A robot's front bumper is a curved steel skin, 540 mm wide and 1.5 mm thick, with an outer radius of 1000 mm and 40 mm corners. It floats on three rubber mounts with M6 threads, and this part links skin and mounts and presses the contact strips when the bumper is pushed by up to 5 mm. From the centre line, and back from the skin's foremost point, the mounts are at 0 / 30 and ±150 / 42 mm. A strip 240 mm long faces forward at 65 mm back. At each corner a strip faces outward, 220 mm from the centre line and 49 to 77 mm back, on a post whose inner side is at 205 mm. Two fixed 8 mm hexagon posts pass through at ±60 / 40 mm, and two more stand behind the part at ±245 / 73 mm. The drive can push with 600 N steadily and with 1800 N at its peak. 200 a year.

One flat plate can hold the skin's curve, sit on the mounts and reach all three strips. It is 3 mm DC01, laser-cut, welded into the skin and powder coated with it. Six tabs, 14 mm wide, touch the skin and take the welds; elsewhere the edge stands 2 mm back.

The straight rear edge lies 1 mm ahead of the front strip, so a short push closes it. It covers the strip's full 240 mm, and the peak of 1800 N spread over that length and 3 mm of thickness is 2.5 MPa, which the steel bears easily.

At each corner a finger reaches back outside the post, 1 mm from the strip there. A push from the side also moves the rib toward the inner side of the far post, so the pocket leaves 6 mm there. The fixed hexagon posts at ±60 mm pass through 22 mm holes, which leave just over 6 mm all round, more than the bumper's 5 mm of travel. Those at ±245 mm stand over 8 mm clear of the rib's rear edge and of its fingers.

The model, in build123d:

```python
"""Bumper rib. Its edge presses the front strip; pushed aside, a finger presses the strip at that corner.
Forward is -y, and the origin lies on the centre line, 425 behind the skin's foremost point."""

import math
from build123d import *

def both(*points):
    """Each point on the right (-x) and on the left (+x)."""
    return [(side * x, y) for x, y in points for side in (-1, 1)]


def polar(r, angle):
    return r * math.cos(math.radians(angle)), r * math.sin(math.radians(angle))


CLEAR = {3: 3.4, 4: 4.5, 5: 5.5, 6: 6.6, 8: 9, 10: 11}
WIDTH = 540
LENGTH = 850
SKIN = 1.5
FRONT_R, CORNER_R, LAND, END_LAND = 1000, 40, 3, 4  # the rolls need a short flat between two radii
REAR_R = 70
FRONT_HALF = math.degrees(math.asin((WIDTH / 2 - CORNER_R) / math.hypot(FRONT_R - CORNER_R, LAND)) - math.atan2(LAND, FRONT_R - CORNER_R))
CORNER_Y = -LENGTH / 2 + FRONT_R - polar(FRONT_R - CORNER_R, FRONT_HALF)[0] + polar(LAND, FRONT_HALF)[1]
REAR_END = LENGTH / 2 - REAR_R - END_LAND
RIB_TABS = (-245, -150, -50, 50, 150, 245)
PLATE_T = 5
BUMPER_ROOM = 6
SPINE_FRONT = -345
NOSE_POSTS = both((60, -385), (245, -352))
BOBBINS = [(0, -395), *both((150, -383))]
BUMPER_RIB_T = 3
STRIP_T = 10
STRIP_GAP = 1
STRIP_POST_X, STRIP_POST_Y, STRIP_POST_L = 210, -362, 28  # a strip faces outward at each corner of the bumper
CENTRE = ((0, 0),)


def holes(d, at=CENTRE):
    with Locations(*at):
        Circle(d / 2, mode=Mode.SUBTRACT)


def polygon(points, r=0):
    """A face through the points, with its corners rounded."""
    with BuildSketch() as face:
        with BuildLine():
            FilletPolyline(*points, radius=r, close=True) if r else Polyline(*points, close=True)
        make_face()
    return face.sketch


def symmetric(half):
    """An outline from its half at +x."""
    return [*half, *[(-x, y) for x, y in reversed(half) if x]]


def walk(run, inset=0):
    """The edges of a bent sheet's section, inset to the left. A run is (start, heading, steps); a step is a flat length, or (angle, radius) for a bend."""
    (x, y), heading, steps = run
    at, edges = Vector(x, y), []
    for step in steps:
        left = Vector(polar(1, heading + 90))
        if isinstance(step, tuple):
            angle, radius = step
            centre = at + left * math.copysign(radius, angle)
            swing = lambda point, part: centre + (point - centre).rotate(Axis.Z, angle * part)
            edges.append(Edge.make_three_point_arc(*[swing(at + left * inset, part) for part in (0, 0.5, 1)]))
            at, heading = swing(at, 1), heading + angle
        else:
            ahead = at + Vector(polar(step, heading))
            edges.append(Edge.make_line(at + left * inset, ahead + left * inset))
            at = ahead
    return edges


def front_run(out=0, land=END_LAND, end=90):
    """Across the front, to so many degrees round each corner."""
    corner = (end - FRONT_HALF, CORNER_R + out)
    start = Vector(CORNER_R - WIDTH / 2, CORNER_Y) + Vector(polar(CORNER_R + out, -90 - end)) - Vector(polar(land, -end))
    return (start.X, start.Y), -end, [land, corner, LAND, (2 * FRONT_HALF, FRONT_R + out), LAND, corner, land]


REAR_RUN = (WIDTH / 2, REAR_END), 90, [END_LAND, (90, REAR_R), WIDTH - 2 * REAR_R, (90, REAR_R), END_LAND]


def plan(inset=0, nose_back=0):
    """The body's outline from above."""
    (x, y), heading, steps = front_run()
    side = REAR_END + END_LAND - CORNER_Y - nose_back
    return Face(Wire(walk(((x, CORNER_Y + nose_back), heading, [*steps[1:-1], side, *REAR_RUN[2][1:-1], side]), inset)))


def cover_rib(inner_edge, thickness, openings, half=WIDTH):
    """A former inside a curved cover: the body's outline beyond an inner edge. It is stitch welded at its tabs."""
    y_end = math.copysign(LENGTH, inner_edge[0][1])
    with BuildPart() as rib:
        with BuildSketch():
            with Locations(*[(x, 0) for x in RIB_TABS]):
                Rectangle(14, LENGTH)
            add(plan(SKIN), mode=Mode.INTERSECT)
            add(plan(SKIN + 2))
            add(polygon(symmetric([*inner_edge, (half, inner_edge[-1][1]), (half, y_end)])), mode=Mode.INTERSECT)
            for d, at in openings:
                holes(d, at)
        extrude(amount=thickness)
    return rib.part


edge, finger = SPINE_FRONT - PLATE_T - STRIP_T - STRIP_GAP, STRIP_POST_X + STRIP_T + STRIP_GAP
inboard, ahead, tip = STRIP_POST_X - PLATE_T - BUMPER_ROOM, STRIP_POST_Y - STRIP_POST_L / 2 - BUMPER_ROOM, STRIP_POST_Y + 6
inner_edge = [(125, edge), (inboard, edge - 4), (inboard, ahead), (finger, ahead), (finger, tip), (finger + 11, tip), (finger + 15, edge - 4)]

result = cover_rib(inner_edge, BUMPER_RIB_T, [(CLEAR[6], BOBBINS), (22, NOSE_POSTS[:2])])
```
